A plinth under an equipment cabinet has a rail along each side, tying the front legs to the rear ones. The left one also takes the earth lead.

Take x along the rail from its middle, y inward from its outer face, z up from the bolt line.

1. It bolts to the legs' inner faces at y = 0 with M6 x 12 bolts from outside, at x ±345 and ±377.5, z 0. They pass 3 mm of leg; at low settings those at ±377.5 pass 6 mm. One person tightens them from outside.
2. It holds the legs apart and resists sway; the cabinet's weight does not pass through it. The empty plinth, 11.3 kg, is lifted by it.
3. End rails 48 mm high meet it at the same level. Their webs' inner faces are at x ±394, and their flanges end on 45-degree lines from x 391, y 6.5 to x 373, y 24.5, and mirrored.
4. An earth lead with an M6 bolt is fixed near the middle and tied down beside it.
5. 1,500 a year, for dry rooms.

No cabinet weight passes through this rail, so 2 mm galvanised DX51D is enough. It is punched flat and folded into a channel 48 mm high with 24 mm flanges, open inward. The outer face stays flat against the legs, and the flanges give a grip for lifting.

Two bolts at each end, 32.5 mm apart, let the joint resist turning as well as pull. Their clinch nuts sit in 8.75 mm holes and are pressed in from inside, so one person can tighten the bolts from outside.

At 785 mm long, the rail stops 1.5 mm short of the end rails' webs. Its flanges are mitred at 45 degrees and clear the neighbouring ones by 0.7 mm.

For the earth lead there is a 7 mm hole 23 mm from the middle. Two upright slots, 11 x 7 mm and 46 mm apart, take its tie. They end 4 mm, or two thicknesses, from the bend, so folding does not distort them.

CAD program (CadQuery, mm):

```python
"""Left rail. The side rail with a hole for the bonding lead and two slots for its tie."""

import cadquery as cq

DEPTH = 800
SEAM = 0.5  # between folded edges
LEG_T = 3  # set by the rated load on the seat
LEG_SIDE = 64
COLUMN = 22.5  # from the upper leg's corner to its holes
EDGE = 9  # from a leg's free edge to the outer frame bolt
RAIL_T, RAIL_H, RAIL_FLANGE = 2, 48, 24
RAIL_INSET = LEG_T + 2 * RAIL_T + SEAM  # from the upper leg's corner to a rail's end
TIE_PITCH, EARTH_Z = 46, -5
TIE_SLOT, TIE_Z = 11, 10.5
BOLT_HOLE = 7
CLINCH_HOLE = 8.75
SIDE_L = DEPTH - 2 * RAIL_INSET
SIDE_NUTS = [(DEPTH / 2 - COLUMN, 0), (DEPTH / 2 - LEG_SIDE + EDGE, 0)]
TIE_SLOTS, EARTH_HOLE = [(s * TIE_PITCH / 2, TIE_Z) for s in (-1, 1)], (TIE_PITCH / 2, EARTH_Z)


def mitre(t):
    """A rail's flange is mitred from its edge to its bend."""
    return RAIL_FLANGE - 2 * t


def rail_body(length, t, nuts):
    """A channel along x, open toward +y, with mitred flanges and holes for its nuts."""
    inside = (
        cq.Workplane("XY", origin=(0, t, 0))
        .box(length, RAIL_FLANGE - t, RAIL_H - 2 * t, centered=(True, False, True))
        .edges("|X and <Y")
        .fillet(t)
    )
    corners = (
        cq.Workplane("XY")
        .pushPoints([(-length / 2, RAIL_FLANGE), (length / 2, RAIL_FLANGE)])
        .polygon(4, 2 * mitre(t))
        .extrude(RAIL_H, both=True)
    )
    holes = (
        cq.Workplane("XZ")
        .pushPoints([(s * x, z) for x, z in nuts for s in (-1, 1)])
        .circle(CLINCH_HOLE / 2)
        .extrude(-t)
    )
    return (
        cq.Workplane("XY")
        .box(length, RAIL_FLANGE, RAIL_H, centered=(True, False, True))
        .edges("|X and <Y")
        .fillet(2 * t)
        .cut(inside)
        .cut(corners)
        .cut(holes)
    )


tie_slots = cq.Workplane("XZ").pushPoints(TIE_SLOTS).slot2D(TIE_SLOT, BOLT_HOLE, 90).extrude(-RAIL_T)
earth_hole = cq.Workplane("XZ").pushPoints([EARTH_HOLE]).circle(BOLT_HOLE / 2).extrude(-RAIL_T)

result = rail_body(SIDE_L, RAIL_T, SIDE_NUTS).cut(tie_slots).cut(earth_hole)
```
